Lay out the fixed cover over the rear of the hull. It carries the switches and whatever must stand in the open back there.

Datum: the middle of the hull's rear top edge, x forward. The hull is 300 mm wide and the battery hatch begins at x = 125. M5 threads wait at x = 45 and 105 with y ±145, at x = 5 with y = 0 and ±90, and at x = 116 with y = 0 and ±75. A flat gasket, 1.2 mm thick once pressed, lies under the edges.

To fit: a stop button with a 40 mm head, a main key switch and an arming key, all for 22.3 mm holes, with bodies 30 mm in x and 38 mm in y that hang 47 mm down; two aerials with M16 studs that reach 14 mm down from the deck's top; a camera on two M4 screws 30 mm apart; and its cable's grommet, for a 14 mm hole.

Below, two radios fill the space back from x = 32, up to 12 mm under the hull's top edge, and a rail lies forward of x = 110. Rain falls on it, and the button gets struck in a hurry. Eight a year.

Radios and rail leave a strip from x = 32 to 110 for anything that hangs deep, so the three switches go there, at x = 85 to 90. Their bodies, 30 mm long in x, clear both sides. The stop button sits at y = −60 and the arming key 55 mm further out, at −115. The main key is on the other side, at y = 75, so that nobody turns the wrong one in a hurry.

Aerials and camera need little depth and can stand over the radios, at x = 35. The aerials are 230 mm apart, with the camera between them at y = 30. Its grommet is straight ahead, at x = 98.

The deck is a flat 6061 plate, 5 mm thick and 124.5 × 300 mm, so it stops 0.5 mm short of the hatch. All holes go straight through, and a laser cuts them with the outline. Ten 5.5 mm holes take the screws that press it on its gasket.

The two aerial holes are 16.5 mm. At 16 mm, the studs' own size, a hole cut 0.1 mm small wouldn't let its stud in; now it still leaves 0.4 mm.

The part in CadQuery (millimetres):

```python
"""Rear deck. The origin is on the floor under the robot's front axle; the brief's datum lies at x = -830, z = 355."""

import cadquery as cq

CLEAR = {3: 3.4, 4: 4.5, 5: 5.5, 6: 6.6, 8: 9, 10: 11}
GROMMET = 14
HULL_LENGTH = 730
HULL_FRONT = -100
HULL_Y = 150
HULL_TOP = 355
SIDE_THICK = 10
END_THICK = 10
DECK_THICK = 5
HULL_REAR = HULL_FRONT - HULL_LENGTH
SIDE_MID = HULL_Y - SIDE_THICK / 2
HATCH_REAR = -705
DECK_SCREWS = (-725, -785)
FLAT_FITTED = 1.2
DECK_TOP, REAR_DECK_SCREWS, DECK_GROMMET = HULL_TOP + FLAT_FITTED + DECK_THICK, (-90, 0, 90), (-732, 30)
SEAM_SCREW = 9
SEAM_SCREWS = (-75, 0, 75)
KEY_SWITCH = (-745, 75)
ARMING_KEY = (-745, -115)
AERIALS = (-115, 115)
STOP_BUTTON = (-740, -60)
REAR_CAMERA = (-795, 30)
SMALL_CAMERA_SCREW = 15


def lid_points(rows):
    return [(x, y) for x in rows for y in (-SIDE_MID, SIDE_MID)]


def seam_points(x):
    return [(x, y) for y in SEAM_SCREWS]


def small_camera_screws(x, y):
    return [(x + u, y) for u in (-SMALL_CAMERA_SCREW, SMALL_CAMERA_SCREW)]


def deck_points():
    return lid_points(DECK_SCREWS) + [(HULL_REAR + END_THICK / 2, y) for y in REAR_DECK_SCREWS]


def make_rear_deck():
    front = HATCH_REAR - 0.5
    return (
        cq.Workplane("XY", origin=(0, 0, DECK_TOP - DECK_THICK))
        .moveTo((HULL_REAR + front) / 2, 0)
        .rect(front - HULL_REAR, 2 * HULL_Y)
        .extrude(DECK_THICK)
        .edges("|Z")
        .fillet(2)
        .faces(">Z")
        .workplane(origin=(0, 0, DECK_TOP))
        .pushPoints(deck_points() + seam_points(HATCH_REAR - SEAM_SCREW))
        .hole(CLEAR[5])
        .pushPoints(small_camera_screws(*REAR_CAMERA))
        .hole(CLEAR[4])
        .pushPoints([STOP_BUTTON, KEY_SWITCH, ARMING_KEY])
        .hole(22.3)
        .pushPoints([(REAR_CAMERA[0], y) for y in AERIALS])
        .hole(16.5)  # clears the M16 studs
        .pushPoints([DECK_GROMMET])
        .hole(GROMMET)
    )


result = make_rear_deck()
```
